This part joins rotor iron, hub and fan wheel, and forms the motor's cage. z is from the mounting face.

- Iron ring: 181/138 mm, z 48 to 123, with 30 holes of 8.5 on a 148 circle, skewed 15°; to be filled with conductor and joined at both ends.
- Steel bush: 42 across, z 158 to 186, with a groove 39 across and 4 wide at mid-length.
- Wheel: 2.5 sheet, opening 188.2, seated at z 41.5; six M8 bolts on a 210 circle, reaching 15.5 in.
- Stator flange: tongue 177 to 181 across, ending at z 42; shoulder at z 36; inside the tongue it rises to z 30.
- Winding: radius 63, up to z 148.
- Wheel mouth: 335, which the closed motor passes.

The stator is 137 across and the gap must stay open against magnetic pull. Torque is 17 N m at starting; the rotor weighs 12 kg. IP54 without rubbing. 2,000 a year.

Bars, end rings and bell can all be one piece if the metal is poured through the iron, so I die-cast A380 round ring and bush together. It conducts less than pure aluminium but holds threads. The end rings make up for part of it with about 250 mm² each, shaped as channels so that no wall gets too thick to cast well.

The floor is a cone of about 4 mm with eight ribs, stiffer than a flat disc against the magnetic pull. It starts at z 154, 6 mm clear of the winding.

A 188 mm collar centres the wheel on a flange 230 mm across, which passes the mouth. Bosses 16 mm deep give the M8 bolts their full thread, and webs tie them to the jacket. Beside the collar a groove runs round the stator's tongue, with a lip of 176 mm inside and a wall of 182 mm outside. That leaves 0.5 mm radially and 1.5 mm axially.

CAD program (build123d, mm):

```python
"""Rotor bell."""

from build123d import *

PLATE_T = 2.5
PLATE_Z = 39
SEAT_Z = PLATE_Z + PLATE_T
COLLAR_D = 188  # centres the wheel, whose opening passes over the stator flange
BOLTS = 6
BOLT_CIRCLE = 210
BOLT_D = 8
SKIRT_Z = 36
EDGE_R = 0.8
WALL = 4
DRAFT = 2
SKIRT_BORE, TONGUE_T, TONGUE_Z, LIP_Z, SEAL_GAP, SEAL_END = 177, 2, 42, 32, 0.5, 1.5  # gaps: radial, axial
LIP_D, TONGUE_D, COLLAR_Z = SKIRT_BORE - 2 * SEAL_GAP, SKIRT_BORE + 2 * TONGUE_T, SKIRT_Z + SEAL_END
STATOR_D = 137
STACK_Z = 48
STACK_L = 75
AIR_GAP = 0.5
STACK_END = STACK_Z + STACK_L
SLOTS = 24
SHAFT_D = 25
LEAD_IN = 0.5
ROTOR_D, BARS, BAR_D, BAR_CIRCLE, SKEW = 181, 30, 8.5, 148, 360 / SLOTS
RING_T, RING_WALL, RING_H = 6.5, 6, 16  # each end ring is a channel of 250 mm2 or more
ROTOR_BORE = STATOR_D + 2 * AIR_GAP
RIM_D, RIM_T, BOLT_BOSS_H, FLOOR_Z, RIBS = 230, 5, 16, 154, 8
BUSH_D, BUSH_Z, BUSH_L, BUSH_GROOVE_D, BUSH_GROOVE_W = 42, 158, 28, 39, 4
BUSH_END = BUSH_Z + BUSH_L
UP = (Align.CENTER, Align.CENTER, Align.MIN)
OUTWARD = (Align.MIN, Align.CENTER)


def section(points):
    """A half section (r, z) to revolve."""
    return Face(Wire.make_polygon([(r, 0, z) for r, z in points]))


def ring(outside, bore, height):
    with BuildPart() as part:
        Cylinder(outside / 2, height, align=UP)
        Hole(bore / 2)
    return part.part


def corners(sketch, *points):
    return [sketch.vertices().sort_by_distance((*point, 0))[0] for point in points]


def make_rotor_stack(bore=ROTOR_BORE):  # closed slots, skewed by one stator slot
    with BuildSketch() as slot:
        with Locations((BAR_CIRCLE / 2, 0)):
            Circle(BAR_D / 2)
    bar = Solid.extrude_linear_with_rotation(slot.face(), (0, 0, 0), (0, 0, STACK_L), SKEW)
    with BuildPart() as stack:
        with Locations((0, 0, STACK_Z)):
            add(ring(ROTOR_D, bore, STACK_L))
            with PolarLocations(0, BARS):
                add(bar, mode=Mode.SUBTRACT)
    return stack.part


def make_hub_bush(bore=SHAFT_D):  # knurled and grooved for the casting
    with BuildPart() as bush:
        with Locations((0, 0, BUSH_Z)):
            add(ring(BUSH_D, bore, BUSH_L))
        chamfer(bush.edges().filter_by(GeomType.CIRCLE).group_by(SortBy.RADIUS)[0], LEAD_IN)
        with Locations((0, 0, BUSH_Z + (BUSH_L - BUSH_GROOVE_W) / 2)):
            add(ring(BUSH_D, BUSH_GROOVE_D, BUSH_GROOVE_W), mode=Mode.SUBTRACT)
    return bush.part


def bell_body():
    """Labyrinth lip, collar, bolt flange, end rings, jacket, floor and hub, with the inserts' room still full.

    The floor is a ribbed cone, stiff enough to keep the air gap open against the magnetic pull.
    """
    bore, jacket, lip, collar, hub = ROTOR_BORE / 2, ROTOR_D / 2 + WALL - 0.5, LIP_D / 2, COLLAR_D / 2, BUSH_D / 2 + 5
    rim, near, far, crest, top = SEAT_Z + RIM_T, STACK_Z - RING_T, STACK_END + RING_T, STACK_END + RING_H, FLOOR_Z + WALL / 2
    near_channel = [(bore + RING_WALL + 1, near), (lip - WALL, near)]
    far_channel = [(jacket - RING_WALL - 1.5, far), (bore + RING_WALL - 1, far)]
    with BuildPart() as bell:
        with BuildSketch(Plane.XZ) as half:
            Polygon((bore + 0.8, LIP_Z), (bore + RING_WALL + 0.4, LIP_Z), *near_channel, (lip - WALL + 0.6, LIP_Z), (lip, LIP_Z),
                    (lip, COLLAR_Z), (collar, COLLAR_Z), (collar, SEAT_Z), (RIM_D / 2, SEAT_Z), (RIM_D / 2, rim), (jacket, rim),
                    (jacket - 1.5, crest), (jacket - RING_WALL - 0.9, crest), *far_channel, (bore + WALL - 1, top), (hub, BUSH_END),
                    (BUSH_GROOVE_D / 2, BUSH_END), (BUSH_GROOVE_D / 2, BUSH_Z), (hub - 1.5, BUSH_Z), (hub, BUSH_END - 5),
                    (bore - 1.4, FLOOR_Z), (bore - 0.25, STACK_END + 1), (bore, STACK_END + 0.7), (bore, STACK_Z), align=None)
            fillet(corners(half, (bore + WALL - 1, top), (bore - 1.4, FLOOR_Z)), 3)
            fillet(corners(half, *near_channel, *far_channel, (jacket, rim), (jacket, crest), (hub, BUSH_END), (hub, BUSH_END - 5)), 1.5)
            chamfer(corners(half, (lip, LIP_Z), (collar, COLLAR_Z)), LEAD_IN)
        revolve()
        with BuildSketch(Plane.XY.offset(SEAT_Z + BOLT_BOSS_H)):
            with PolarLocations(BOLT_CIRCLE / 2, BOLTS):
                Circle(BOLT_D)
        extrude(amount=RIM_T - BOLT_BOSS_H, taper=-DRAFT)
        fillet(bell.edges(Select.LAST).group_by(Axis.Z)[0], EDGE_R)
        with BuildSketch(Plane.XY.offset(rim + BOLT_D)):  # webs tie the bosses to the jacket
            with PolarLocations(ROTOR_D / 2, BOLTS):
                Rectangle(BOLT_D, WALL, align=OUTWARD)
        extrude(amount=-BOLT_D, taper=-DRAFT)
        with BuildSketch(Plane.XY.offset(BUSH_Z)):
            with PolarLocations(BUSH_D / 2, RIBS):
                Rectangle(bore, WALL - 1, align=OUTWARD)
        ribs = extrude(amount=BUSH_L, taper=-DRAFT, mode=Mode.PRIVATE)
        add(ribs & revolve(section([(0, BUSH_Z), (bore, BUSH_Z - 2), (hub, BUSH_END - 3), (0, BUSH_END - 3)]), mode=Mode.PRIVATE))
    return bell.part


inserts = [make_rotor_stack(), make_hub_bush()]
with BuildPart() as bell:
    add(bell_body())
    add(inserts, mode=Mode.SUBTRACT)
    with Locations((0, 0, COLLAR_Z)):  # labyrinth groove
        add(ring(TONGUE_D + 2 * SEAL_GAP, LIP_D, TONGUE_Z + SEAL_END - COLLAR_Z), mode=Mode.SUBTRACT)
    with PolarLocations(BOLT_CIRCLE / 2, BOLTS):
        Hole(BOLT_D / 2)

result = bell.part
```
